- Hollow shaft of a rotary stage: joins table, gear wheel and main bearing. A 30 mm light path runs through it.
- Datum: the stage's underside, on the axis.
- Bearing inner ring: bore 50 mm, from 6 to 14 mm up. A nut, M48 × 0.75, clamps it from below. A fixed cover ends at 2.2 mm.
- Bronze wheel: bore 54 H7, from 19 to 25 mm up, fitted from below. Four M3 threads on a 62 mm circle at 45°, and a 3.2 mm dowel hole on it at 90°.
- Table: underside at 34.5 mm, with a spigot 33.98 mm in diameter and 3.5 mm long. Four M4 screws on a 42 mm circle from 22.5°, and a 3.2 mm dowel hole at −22.5°.
- Loads: 13 N·m in a jam, 5 N·m of tilt, 58.8 N down.
- Wheel run-out spoils the gear mesh.
- 300 a year.

Run-out decides this piece. It is turned in C45, and the journal, wheel seat, table register and top face are ground in one setting.

It is 31.9 mm long and ends 0.4 mm above the cover. The thread ends in a relief groove; then come the 50 mm journal and a shoulder for the inner ring.

The wheel seat is 54.04 mm. Against a 54 H7 bore that leaves at least 0.01 mm of interference, so the wheel can't sit off centre. Warmed by 100 °C, a bronze bore grows about 0.1 mm and slides on; a 53.8 mm length below the seat guides it.

A flange, 68 × 3 mm, stops the wheel and takes its screws from above. The neck over it is 50 mm, which leaves room for their heads and still holds the table's M4 threads.

The register is 3.7 mm deep, so the table rests on the top face and not on its spigot. Dowels are pressed in here and only clock the neighbours.

The part in FreeCAD (millimetres):

```python
"""Spindle. Its z = 0 is its own lower end, 2.6 mm above the stage's underside."""

import math
import FreeCAD as App
import Part
from FreeCAD import Vector

PITCH = {2: 0.4, 2.5: 0.45, 3: 0.5, 4: 0.7}  # ISO metric coarse
CLEAR = {2: 2.4, 2.5: 2.9, 3: 3.4, 4: 4.5}  # clearance holes
EDGE = 0.3  # broken edges
LEAD_IN = 0.5  # chamfer at seats and spigots
DOWEL_TIGHT = 2.98
DOWEL_CORE, DOWEL_DEPTH, REAM_SHORT = 2.8, 5, 0.6


def polar(radius, angle, z=0):
    return Vector(radius * math.cos(math.radians(angle)), radius * math.sin(math.radians(angle)), z)


def circle_of(count, radius, start, z):
    return [polar(radius, start + k * 360 / count, z) for k in range(count)]


WHEEL_T = 6
WHEEL_BORE = 54  # H7
WHEEL_SEAT = WHEEL_BORE + 0.04  # the wheel is shrunk on, so it has no play to sit off centre in
WORM_Z = 22
WHEEL_Z = WORM_Z - WHEEL_T / 2
TAP_DEPTH = {2: 5, 2.5: 5, 3: 6.5, 4: 7.5}  # full thread in blind holes
MAIN_BORE = 50
MAIN_W = 8
MAIN_Z = 6
CLAMP_Z = MAIN_Z + MAIN_W
TABLE_T = 8.5
TABLE_TOP = 43
TABLE_Z = TABLE_TOP - TABLE_T
THROUGH_D = 30
TABLE_SPIGOT_D, TABLE_SPIGOT_L = 34, 3.5
TABLE_FIXING = circle_of(4, 21, 22.5, TABLE_T)
TABLE_DOWEL = [polar(21, -22.5)]  # clocks the table to the spindle
SPINDLE_Z = 2.6
SPINDLE_L = TABLE_Z - SPINDLE_Z
NUT_THREAD = 48
THREAD_L, RELIEF_W, RELIEF_D = 3.2, 1.5, 46.8
UNDERCUT_W, UNDERCUT_DEPTH = 0.9, 0.2  # beside ground shoulders
JOURNAL_TO = CLAMP_Z - SPINDLE_Z
FLANGE_D, FLANGE_T = 68, 3
SEAT_FROM = WHEEL_Z - SPINDLE_Z
GUIDE_D = WHEEL_BORE - 0.2  # leads the warm wheel onto its seat
FLANGE_FROM = SEAT_FROM + WHEEL_T
NECK_D = 50
REGISTER_DEPTH = TABLE_SPIGOT_L + 0.2
WHEEL_HOLES = circle_of(4, 31, 45, WHEEL_T)
WHEEL_DOWEL = [polar(31, 90, WHEEL_T)]
DOWN = Vector(0, 0, -1)


def at_height(points, z):
    return [Vector(p.x, p.y, z) for p in points]


def bore(p, d, depth):
    return Part.makeCylinder(d / 2, depth, p, DOWN)


def blind_thread(p, size, depth=None):
    """A tapped hole, drilled three pitches deeper than its thread."""
    depth = depth or TAP_DEPTH[size]
    return [bore(p, size, depth),
            bore(p, size - PITCH[size], depth + 3 * PITCH[size])]


def dowel_hole(p, d, core=DOWEL_CORE):
    return [bore(p, d, DOWEL_DEPTH),
            bore(p, core, DOWEL_DEPTH + REAM_SHORT),
            countersink(p, d + 2 * EDGE)]


def spigot_seat(p, d, depth, lead_in):
    return [bore(p, d, depth),
            Part.makeCone(d / 2 + lead_in, d / 2, lead_in, p, DOWN)]


def countersink(p, d):
    return Part.makeCone(d / 2, 0, d / 2, p, DOWN)


def turned(profile):
    """A turned piece, from the (diameter, z) corners of its half section."""
    points = [Vector(d / 2, 0, z) for d, z in profile]
    section = Part.Face(Part.makePolygon(points + points[:1]))
    return section.revolve(Vector(0, 0, 0), Vector(0, 0, 1), 360)


top = FLANGE_FROM + FLANGE_T
undercut, start = MAIN_BORE - 2 * UNDERCUT_DEPTH, THREAD_L + RELIEF_W
spindle = turned([(THROUGH_D, EDGE), (THROUGH_D + 2 * EDGE, 0), (NUT_THREAD - 2 * LEAD_IN, 0), (NUT_THREAD, LEAD_IN), (NUT_THREAD, THREAD_L), (RELIEF_D, THREAD_L),
                  (RELIEF_D, start), (MAIN_BORE - 2 * LEAD_IN, start), (MAIN_BORE, start + LEAD_IN), (MAIN_BORE, JOURNAL_TO - UNDERCUT_W),
                  (undercut, JOURNAL_TO - UNDERCUT_W), (undercut, JOURNAL_TO), (GUIDE_D - 2 * EDGE, JOURNAL_TO), (GUIDE_D, JOURNAL_TO + EDGE),
                  (GUIDE_D, SEAT_FROM - LEAD_IN), (WHEEL_SEAT, SEAT_FROM), (WHEEL_SEAT, FLANGE_FROM),
                  (FLANGE_D, FLANGE_FROM), (FLANGE_D, top), (NECK_D, top), (NECK_D, SPINDLE_L - EDGE), (NECK_D - 2 * EDGE, SPINDLE_L),
                  (TABLE_SPIGOT_D + 2 * LEAD_IN, SPINDLE_L), (TABLE_SPIGOT_D, SPINDLE_L - LEAD_IN), (TABLE_SPIGOT_D, SPINDLE_L - REGISTER_DEPTH),
                  (THROUGH_D, SPINDLE_L - REGISTER_DEPTH)])

holes = []
for p in at_height(TABLE_FIXING, SPINDLE_L):
    holes += blind_thread(p, 4)
for p in at_height(TABLE_DOWEL, SPINDLE_L):
    holes += dowel_hole(p, DOWEL_TIGHT)
for p in at_height(WHEEL_HOLES, top):
    holes.append(bore(p, CLEAR[3], FLANGE_T))
for p in at_height(WHEEL_DOWEL, top):
    holes += spigot_seat(p, DOWEL_TIGHT, FLANGE_T, EDGE)
for hole in holes:
    spindle = spindle.cut(hole)

result = spindle.removeSplitter()
Part.show(result)
```
